- Front skin of a chiller's control panel: the user presses four keys through it and reads a display in it. One a unit, 2,000 a year.
- It lies on a 0.3 mm adhesive spacer, 143 × 70 mm with 10 mm corners, in a recess of the bezel. The bezel's face is 0.6 mm above the spacer's top. Positions are from the spacer's centre, x right and y up.
- Keys: snap domes, 12 mm across and 0.9 mm high, in 12.4 mm holes of the spacer at x = -49.5, -18.5, 12.5 and 43.5, y = -21. They stand on the board under the spacer and snap at 3 N.
- Display: visible glass 79 × 17 mm, centred at (0, 15). A clear lens of 90 × 28 mm lies over it, and hangs from this part's underside.
- The keys must be found by touch.
- Wiped with a damp cloth; no water may get behind.

A finger must bend the skin with little more than the dome's 3 N, so it is 0.3 mm PET film, embossed warm over a tool.

- **Keys.** Each is a raised pillow, 13.5 mm square at its foot, which covers the spacer's 12.4 mm hole. It rises 0.6 mm; with the 0.3 mm spacer that makes 0.9 mm underneath, so the film rests on the dome without play. The walls slope at 45°, which leaves 0.3 × cos 45° = 0.21 mm of film there; steeper ones would stretch thinner.
- **Level.** The flat film lies 0.3 mm below the bezel's face, so a cloth doesn't catch its edge. The keys stand 0.3 mm above that face, where a finger feels them.
- **Window.** The 84 × 22 mm opening leaves 2.5 mm round the visible glass. The lens laps it by 3 mm on every side, wide enough to glue and seal.
- **Outline.** It matches the spacer, 143 × 70 mm with 10 mm corners, so the whole edge is stuck down. Corners and window are routed after embossing.

CAD program (FreeCAD, mm):

```python
"""Keypad overlay."""

import math
import FreeCAD as App
import Part
from FreeCAD import Vector

PAD_W = 143
PAD_H = 70
PAD_R = 10
KEY, KEY_PITCH, KEY_X, KEY_Y, KEY_RISE = 13.5, 31, -3, -21, 0.6
KEYS = [(KEY_X + (k - 1.5) * KEY_PITCH, KEY_Y) for k in range(4)]
VIEW_W, VIEW_H, VIEW_Y = 84, 22, 15
FILM = 0.3


def rounded_rectangle(w, h, r, z=0):
    """A centred wire with rounded corners at height z."""
    x, y = w / 2 - r, h / 2 - r
    edges = []
    corners = [(x, y, 0), (-x, y, 90), (-x, -y, 180), (x, -y, 270)]
    last = Vector(x + r, -y, z)
    for cx, cy, start in corners:
        a, b, c = [
            Vector(
                cx + r * math.cos(math.radians(start + turn)),
                cy + r * math.sin(math.radians(start + turn)),
                z,
            )
            for turn in (0, 45, 90)
        ]
        edges.append(Part.LineSegment(last, a).toShape())
        edges.append(Part.Arc(a, b, c).toShape())
        last = c
    return Part.Wire(edges)


def slab(w, h, r, thickness):
    return Part.Face(rounded_rectangle(w, h, r)).extrude(Vector(0, 0, thickness))


def key_pillow(drop):
    """An embossed key with walls at 45 degrees, or its underside."""
    z = FILM - drop
    top = KEY - 2 * KEY_RISE
    return Part.makeLoft(
        [
            rounded_rectangle(KEY, KEY, 2, z),
            rounded_rectangle(top, top, 2 - KEY_RISE, z + KEY_RISE),
        ],
        True,
        True,
    )


part = slab(PAD_W, PAD_H, PAD_R, FILM)
part = part.cut(slab(VIEW_W, VIEW_H, 2, FILM).translated(Vector(0, VIEW_Y, 0)))
part = part.multiFuse([key_pillow(0).translated(Vector(x, y, 0)) for x, y in KEYS])
part = part.removeSplitter()
for x, y in KEYS:
    part = part.cut(key_pillow(FILM).translated(Vector(x, y, 0)))

result = part.removeSplitter()
Part.show(result)
```
